A gearmotor's shaft leaves a sealed housing and carries a mitre gear at its end. It needs a steady bearing just behind the shaft seals, so that the lips don't follow the gear's side thrust.

Datum is the front face of the acetal nose cap, measured inward. The seals, 11 mm outside, fill the first 8.5 mm. The motor's boss begins at 13.5 mm. Your bearing goes between them, fitted from the front, and the cap will be bored to suit it. The journal is a ground stainless sleeve, 6.00 mm in diameter, which ends at 13 mm.

The teeth push sideways with up to 30 N, 12 mm ahead of the datum, at 120 rpm. The motor's own bearing starts 16 mm in, so allow for a lever that multiplies this four times. The space is dry and packed with grease, but the cap itself stands in pool water. Six a year.

The lever can turn 30 N into about 120 N. On a journal of 6 x 4.5 mm that is 120/27 = 4.4 MPa, and the surface moves at only 0.04 m/s. Greased phosphor bronze takes this easily. At that speed a ball bearing would gain nothing.

The bush is a plain ring 4.5 mm long, which ends level with the sleeve and stays 0.5 clear of the motor's boss. The bore is 6.05, so the shaft runs with 0.05 of play, less than a seal's lip can follow.

Outside it measures 9.09 for a 9.0 seat in the cap. That is smaller than the seals' 11 mm bore, so the bush passes through it from the front, and a shoulder is left for the seals. The surface is knurled to grip the acetal. A press of 0.06 would be too little here: wet acetal swells by about 0.2%, which opens the seat by 0.02, and a seat bored 0.02 over size would leave only 0.02. Creep eats into that, so the bush could work loose and turn in the cap. The press of 0.09 leaves 0.05 in the same case. A 0.3 mm chamfer leads the inner end in.

Bore and outside are turned in one chucking, which keeps them concentric.

The part in CadQuery (millimetres):

```python
"""Nose bush. z = 0 is its end at the seals, 8.5 behind the cap's front face; z runs inward."""

import cadquery as cq

NOSE_BUSH_PRESS = 0.09  # the cap's seat opens by 0.02 in the water
LEAD_IN = 0.3
NOSE_BUSH_D = 9
NOSE_BUSH_L = 4.5
NOSE_BUSH_BORE = 6.05
bore = NOSE_BUSH_BORE
d = NOSE_BUSH_D + NOSE_BUSH_PRESS
length = NOSE_BUSH_L
lead_in = LEAD_IN

result = (
    cq.Workplane("XY")
    .circle(d / 2)
    .extrude(length)
    .faces(">Z")
    .edges()
    .chamfer(lead_in)
    .faces(">Z")
    .workplane()
    .hole(bore)
)
```
